We need the frame of a small contest robot, 2,000 a year. Datum: floor under the axle's middle; x forward, y left, z up, in mm.

- Two gear motors sit against faces at y ±22.5: M3 at x 10, z 28.75 and 46.25; a 4 mm peg at x -7, z 37.5. Outside those faces the cases reach x 31. Inside, the motors fill x 15 to 30.
- A circuit board lies on top at z 57.5: M3 at (-4, ±27.5), (26, ±10), (26, ±20).
- Two bought 10 mm M3 standoffs end at x 42, y ±17, z 30.8. Each pushes back with 62 N in a collision.
- A cell holder hangs below z 21.5, from x -23.3 to 37.3: M3 at x -7.6 and 21.6, y 0.
- A strap under the cells takes an M3 screw from below at x -32.7, y 0, z 5.2.

Stay within y ±39 and x -40. Threads are used often. Keep it light.

Every mounting face is flat, so one folded plate can reach them all: 1.5 mm DC01, laser-cut, bent and zinc plated. Fifteen 4.2 mm holes take clinch nuts and the standoffs, which gives steel threads that last. Eight of them lie too near a bend to be lasered to size: 1.4 mm from it in the cheeks' tabs, 2.2 mm at the cheeks' lower holes and 2.4 mm in the front tabs, where 3 mm is the usual least. Folding would pull them oval and the nuts would grip badly, so these eight are lasered at 3 mm and drilled to 4.2 mm in a jig, after folding and before plating. The drill takes off 0.6 mm all round, and the oval with it; the price is 16,000 drilled holes a year. The model is the finished frame, with all fifteen at 4.2 mm, so the laser's flat pattern must be given these eight at 3 mm.

The cheeks stop at x 14.5, just behind the motors. The front wall starts at x 32, 1 mm ahead of the gear cases, and is 75 mm wide.

If the wall stood on the floor alone, 124 N x 8.5 mm on the narrowest 16.5 mm of floor would give about 170 MPa, near yield for this steel. Two 20 mm tabs therefore fold back from its top and tie it to the board. Two more tabs fold outward from the cheeks.

A 14 mm tail steps down to z 5.2 for the strap's screw, with its root widened to 30 mm. Windows in floor and wall save about 9 g.

CAD program (CadQuery, mm):

```python
"""Chassis."""

from math import radians, tan
import cadquery as cq

SIDES = (-1, 1)  # right, left
M3_HEAD = 5.6
M3_HEAD_H = 2.4
CLINCH_HOLE = 4.2  # finished size; the eight near a bend are lasered at 3 and drilled after folding
TYRE_D = 75
AXLE_Z = TYRE_D / 2
GEARBOX_HOLE_PITCH = 17.5  # as on all plastic gear motors of the GM and TT series
GEARBOX_HOLE_X = 10  # between the output wheel and the motor; the chassis's drill jig is set from the bought unit
GEARBOX_HOLES = [(GEARBOX_HOLE_X, s * GEARBOX_HOLE_PITCH / 2) for s in SIDES]
PEG_X = -7
PEG_D = 4
PEG_PLAY = 0.3
BOARD_T = 1.6
MAIN_Z = 57.5
SENSOR_X = 42
CHASSIS_T, CHASSIS_R = 1.5, 1.5
CHASSIS_OUT = CHASSIS_T + CHASSIS_R
REAR_POST_L, FRONT_POST_L = 10, 7  # the sensor board is screwed between them; the rear ones are clinched through the wall
WALL_X, WALL_W, FLOOR_Z = SENSOR_X - REAR_POST_L + CHASSIS_T, 75, 21.5
CHEEK_Y, CHEEK_X, CHEEK_TOP, CHEEK_CORNER = 22.5, (-13, 14.5), 51, 2
TAB_W, FRONT_TAB_W, FRONT_TAB_Y, TAB_END, TAB_CORNER, TAB_ROOT = 10, 20, 15, 4.5, 1.5, 1
REAR_SCREWS = [(-4, s * 27.5) for s in SIDES]
FLOOR_WINDOW, WALL_WINDOW, WALL_WINDOW_Z, WINDOW_CORNER = (17, 24), (20, 17), 40, 3
CELL_D = 14.3
CELL_PITCH = 14.6
HOLDER_FLOOR = 1.3
TROUGH_R = 7.35
CELL_Z = HOLDER_FLOOR + TROUGH_R
UPPER_X = 26
LOWER_X = 7
UPPER_SCREWS = [(0, s * (FRONT_TAB_Y - FRONT_TAB_W / 4)) for s in SIDES]
LOWER_SCREWS = [(s * CELL_PITCH, 0) for s in SIDES]
HOLDER_SCREWS = [(UPPER_X + x, y) for x, y in UPPER_SCREWS]
DECK_SCREWS = REAR_SCREWS + [(UPPER_X, s * (FRONT_TAB_Y + FRONT_TAB_W / 4)) for s in SIDES]  # they clamp the main board alone
BELLY_GAP = 0.5
BELLY_TOP = FLOOR_Z - CELL_Z - CELL_D / 2 - BELLY_GAP
TAIL_W, TAIL_ROOT_W, TAIL_LEG_X, TAIL_SCREW_X = 14, 30, -24.5, -32.7
TAIL_END_X = TAIL_SCREW_X - TAB_END
CHASSIS_HOLES = [((x, y, MAIN_Z), (0, 0, -1)) for x, y in DECK_SCREWS + HOLDER_SCREWS]  # where each screw goes in, and its direction
CHASSIS_HOLES += [((LOWER_X + x, y, FLOOR_Z), (0, 0, 1)) for x, y in LOWER_SCREWS] + [((TAIL_SCREW_X, 0, BELLY_TOP), (0, 0, 1))]
CHASSIS_HOLES += [((x, s * CHEEK_Y, AXLE_Z + z), (0, -s, 0)) for s in SIDES for x, z in GEARBOX_HOLES]
SCOOP_LEAN = 9
SCOOP_LIP_X = 58.1
POST_TIP_X = SENSOR_X + BOARD_T + FRONT_POST_L + M3_HEAD_H
POSTS = [(s * 17, (SCOOP_LIP_X - POST_TIP_X) / tan(radians(SCOOP_LEAN)) - M3_HEAD / 4) for s in SIDES]
POST_HOLES = [((WALL_X, y, z), (-1, 0, 0)) for y, z in POSTS]


def rounded_outline(corners):
    """A face through corners (x, y) or (x, y, radius)."""
    points = [c[:2] for c in corners]
    outline = cq.Sketch().polygon(points + points[:1])
    for x, y, radius in (c for c in corners if len(c) > 2):
        outline = outline.reset().vertices(cq.selectors.NearestToPointSelector((x, y, 0))).fillet(radius)
    return outline.reset()


def mirrored(half):
    """The corners of a half at +x, followed by their mirror image."""
    return half + [(-c[0], *c[1:]) for c in reversed(half)]


floor_top, tab_under = FLOOR_Z + CHASSIS_T, MAIN_Z - CHASSIS_T
cheek_in, wall_in, floor_half = CHEEK_Y - CHASSIS_T, WALL_X - CHASSIS_T, CHEEK_Y - CHASSIS_OUT
rear_x, rear_y = REAR_SCREWS[1]
leg_back, foot_top = TAIL_LEG_X - CHASSIS_T, BELLY_TOP + CHASSIS_T

# floor, cheeks and rear tabs
chassis = (
    cq.Workplane("YZ", origin=(CHEEK_X[0], 0, 0))
    .placeSketch(rounded_outline(mirrored([
        (CHEEK_Y, FLOOR_Z, CHASSIS_OUT), (CHEEK_Y, tab_under, CHASSIS_R), (rear_y + TAB_END, tab_under),
        (rear_y + TAB_END, MAIN_Z), (cheek_in, MAIN_Z, CHASSIS_OUT), (cheek_in, floor_top, CHASSIS_R),
    ])))
    .extrude(CHEEK_X[1] - CHEEK_X[0])
)
side = (
    cq.Workplane("XZ")
    .placeSketch(rounded_outline([
        (CHEEK_X[0], FLOOR_Z), (CHEEK_X[1], FLOOR_Z), (CHEEK_X[1], CHEEK_TOP, CHEEK_CORNER),
        (rear_x + TAB_W / 2, CHEEK_TOP, TAB_ROOT), (rear_x + TAB_W / 2, MAIN_Z),
        (rear_x - TAB_W / 2, MAIN_Z), (rear_x - TAB_W / 2, CHEEK_TOP, TAB_ROOT),
        (CHEEK_X[0], CHEEK_TOP, CHEEK_CORNER),
    ]))
    .extrude(WALL_W, both=True)
)
chassis = chassis.intersect(side)

# front of the floor and its bend
chassis = chassis.union(
    cq.Workplane("XZ")
    .placeSketch(rounded_outline([
        (CHEEK_X[1], FLOOR_Z), (WALL_X, FLOOR_Z, CHASSIS_OUT), (WALL_X, CHEEK_TOP),
        (wall_in, CHEEK_TOP), (wall_in, floor_top, CHASSIS_R), (CHEEK_X[1], floor_top),
    ]))
    .extrude(floor_half, both=True)
)

# front wall
chassis = chassis.union(
    cq.Workplane("XY", origin=(wall_in + CHASSIS_T / 2, 0, (FLOOR_Z + MAIN_Z) / 2))
    .box(CHASSIS_T, WALL_W, MAIN_Z - FLOOR_Z - 2 * CHASSIS_OUT)
    .edges("|X")
    .fillet(TAB_CORNER)
)

# front tabs
front_tab = rounded_outline([
    (wall_in, CHEEK_TOP), (WALL_X, CHEEK_TOP), (WALL_X, MAIN_Z, CHASSIS_OUT),
    (UPPER_X - TAB_END, MAIN_Z), (UPPER_X - TAB_END, tab_under), (wall_in, tab_under, CHASSIS_R),
])
for s in SIDES:
    chassis = chassis.union(
        cq.Workplane("XZ", origin=(0, s * FRONT_TAB_Y, 0)).placeSketch(front_tab).extrude(FRONT_TAB_W / 2, both=True)
    )
chassis = (
    chassis.edges("|Z")
    .filter(lambda e: tab_under < e.Center().z < MAIN_Z and e.Center().x < UPPER_X
            and (abs(e.Center().y) > rear_y or e.Center().x > CHEEK_X[1]))
    .fillet(TAB_CORNER)
)

# tail
chassis = chassis.union(
    cq.Workplane("XZ")
    .placeSketch(rounded_outline([
        (CHEEK_X[0], floor_top), (leg_back, floor_top, CHASSIS_OUT), (leg_back, foot_top, CHASSIS_R),
        (TAIL_END_X, foot_top), (TAIL_END_X, BELLY_TOP), (TAIL_LEG_X, BELLY_TOP, CHASSIS_OUT),
        (TAIL_LEG_X, FLOOR_Z, CHASSIS_R), (CHEEK_X[0], FLOOR_Z),
    ]))
    .extrude(TAIL_W / 2, both=True)
)
chassis = chassis.edges("|Z and <X").fillet(TAB_CORNER)

# its root
chassis = chassis.union(
    cq.Workplane("XY", origin=(0, 0, FLOOR_Z))
    .polyline([
        (CHEEK_X[0], -TAIL_ROOT_W / 2), (CHEEK_X[0], TAIL_ROOT_W / 2),
        (TAIL_LEG_X + CHASSIS_R, TAIL_W / 2), (TAIL_LEG_X + CHASSIS_R, -TAIL_W / 2),
    ])
    .close()
    .extrude(CHASSIS_T)
)

# windows
chassis = chassis.cut(
    cq.Workplane("XY", origin=(LOWER_X, 0, FLOOR_Z + CHASSIS_T / 2))
    .box(*FLOOR_WINDOW, CHASSIS_T)
    .edges("|Z")
    .fillet(WINDOW_CORNER)
)
chassis = chassis.cut(
    cq.Workplane("XY", origin=(wall_in + CHASSIS_T / 2, 0, WALL_WINDOW_Z))
    .box(CHASSIS_T, *WALL_WINDOW)
    .edges("|X")
    .fillet(WINDOW_CORNER)
)

# for the gear motors' pegs
chassis = chassis.cut(
    cq.Workplane("XZ").center(PEG_X, AXLE_Z).circle((PEG_D + PEG_PLAY) / 2).extrude(CHEEK_Y, both=True)
)

for at, way in CHASSIS_HOLES + POST_HOLES:
    chassis = chassis.cut(
        cq.Workplane(cq.Plane(origin=at, normal=way)).circle(CLINCH_HOLE / 2).extrude(CHASSIS_T)
    )

result = chassis
```
